Our electrical cabinet has two doors, and only the far one is locked by the mains isolator. The near door needs a catch that the shut far door traps, so that neither opens while the power is on.

Take x outward from the cabinet's front face, y from the gap's middle toward the far door, z from the floor, in mm. The near door's edge is a folded rim with its face at y -2, from x 3 to 27. The far door's rim is 2 thick, with its face at y 2. It has a notch, open toward the cabinet, that reaches out to x 10 and from z 1848 to 2012. Behind both rims lies foam that stands up to x 4.5 when free. The door locks work at z 1750.

The far door must swing off the catch freely. Reckon with a pull of 500 N on the near door. 30 a year are needed.

A flat tab on the near door does this without moving parts. It passes through the notch and reaches behind the far door. If someone pulls the near door, the tab meets the notch's end after 1 mm. The far door itself swings away freely, as its notch is open at the back.

I cut it by laser from 4 mm S235 and weld it to the near door's rim. It lies from x 5 to 9, so it clears the free foam by 0.5 mm. It is 160 mm high, which leaves 2 mm in the notch above and below, and stands 100 mm over the locks.

It is 26 mm wide and ends 20 mm behind the far rim, so it stays caught even if the gap between the doors widens a little. The load acts close to the weld: 500 N x 6 mm gives 7 MPa in a section of 160 x 4 mm. The two free corners are rounded by 3 mm.

The model, in OpenSCAD:

```openscad
// Door tab. Reaches from the near door behind the far one, so that neither opens unless the isolator is off.
// The cabinet's front face, the brief's x 0, lies at x 1353 here; y and z are the brief's.

$fn = 96;

FRAME_L = 930;
GASKET_GAP = 3;
CABINET_X = [FRAME_L, 1353];
CABINET_DOOR_X = [CABINET_X[1] + GASKET_GAP, 1380];
LOCK_Z = 1750;
DOOR_TAB_X = [CABINET_DOOR_X[0] + 2, CABINET_DOOR_X[0] + 6];
DOOR_TAB_Z = [LOCK_Z + 100, LOCK_Z + 260];
DOOR_TAB_Y = [-2, 24];
CORNER_R = 3;

function size(span) = abs(span[1] - span[0]);

// The tab's outline in YZ, with the two corners at its far edge rounded
module tab_profile() {
    hull() {
        translate([DOOR_TAB_Y[0], DOOR_TAB_Z[0]])
            square([size(DOOR_TAB_Y) - CORNER_R, size(DOOR_TAB_Z)]);
        for (z = [DOOR_TAB_Z[0] + CORNER_R, DOOR_TAB_Z[1] - CORNER_R])
            translate([DOOR_TAB_Y[1] - CORNER_R, z])
                circle(r = CORNER_R);
    }
}

translate([DOOR_TAB_X[0], 0, 0])
    rotate([90, 0, 90])
        linear_extrude(height = size(DOOR_TAB_X))
            tab_profile();
```
